Each end of two steel base rails stands on a castor with an M12 stem, 25 mm long, but the rail's wall is only 2 mm thick and cannot hold the thread. The part gives the stem its thread inside the rail. The rail is 36 mm wide and 76 mm high inside, with 2 mm corner radii. From the rail's end, the stem's hole is 44 mm in, through the floor; a 6.6 mm hole for an M6 retaining screw is 22 mm in, 24 mm above the rail's underside, in the outer wall only. An end plug fills the first 8 mm. A castor carries up to 700 N and takes jolts at door sills. The same part must fit left and right, front and rear: 480 a year.

I mill a solid block from mild steel bar, 33.5 × 50 × 35 mm, and zinc plate it. A block of 35.6 mm would fit a rail of nominal size, but not every rail: cold-formed tube may be 0.5 mm narrow outside, and each wall 0.2 mm too thick and bowed in by 0.5 mm, which with 0.1 mm of paint on each wall leaves 33.9 mm. So the block has 0.4 mm to spare in the narrowest rail, and 2.5 mm in an unpainted one of nominal size. The M6 screw is tightened before the castor goes in: it draws the block flat against the outer wall, so the block cannot turn while the stem is screwed in. That puts the stem 1.25 mm off the rail's middle, and up to 2.2 mm in the widest rail, so I ask the rail's designer to open the stem's hole from 13 to 17 mm; the castor's 36 mm collar still covers it. I also ask that any weld seam inside be filed flat over the rail's first 60 mm before painting. The block lies from 10 to 60 mm in, so it clears the plug, and its 50 mm length spreads the castor's jolts along the rail's floor.

After the 2 mm wall, 23 mm of stem is left to engage, nearly two diameters. The M6 thread runs right across the block, so one part serves both hands. The bottom edges are chamfered by 2 mm; without that the block, drawn to the outer wall, would ride on the tube's inner corner there instead of its floor.

The model, in CadQuery:

```python
"""Castor block. Lies in the rail's end and takes the castor's M12 stem.
The origin is the middle of its underside, 35 in from the rail's end and 2 above the rail's underside; y points into the rail"""

import cadquery as cq

RAIL_WALL = 2
STEM_IN, BLOCK_SCREW_IN, BLOCK_SCREW_Z = 44, 22, 24  # from the rail's end and underside
CASTOR_BLOCK = (33.5, 50, 35)  # enters the narrowest painted rail with 0.4 to spare; its screw draws it to the outer wall
BLOCK_IN = 35

width, length, height = CASTOR_BLOCK
stem = cq.Workplane("XY").center(0, STEM_IN - BLOCK_IN).circle(12 / 2).extrude(height)
screw = (
    cq.Workplane("YZ", origin=(-width / 2, 0, 0))
    .center(BLOCK_SCREW_IN - BLOCK_IN, BLOCK_SCREW_Z - RAIL_WALL)
    .circle(6 / 2)
    .extrude(width)
)
nut = (
    cq.Workplane("XY")
    .box(width, length, height, centered=(True, True, False))
    .faces("<Z")
    .edges()
    .chamfer(RAIL_WALL)
    .cut(stem)
    .cut(screw)
)

result = nut
```
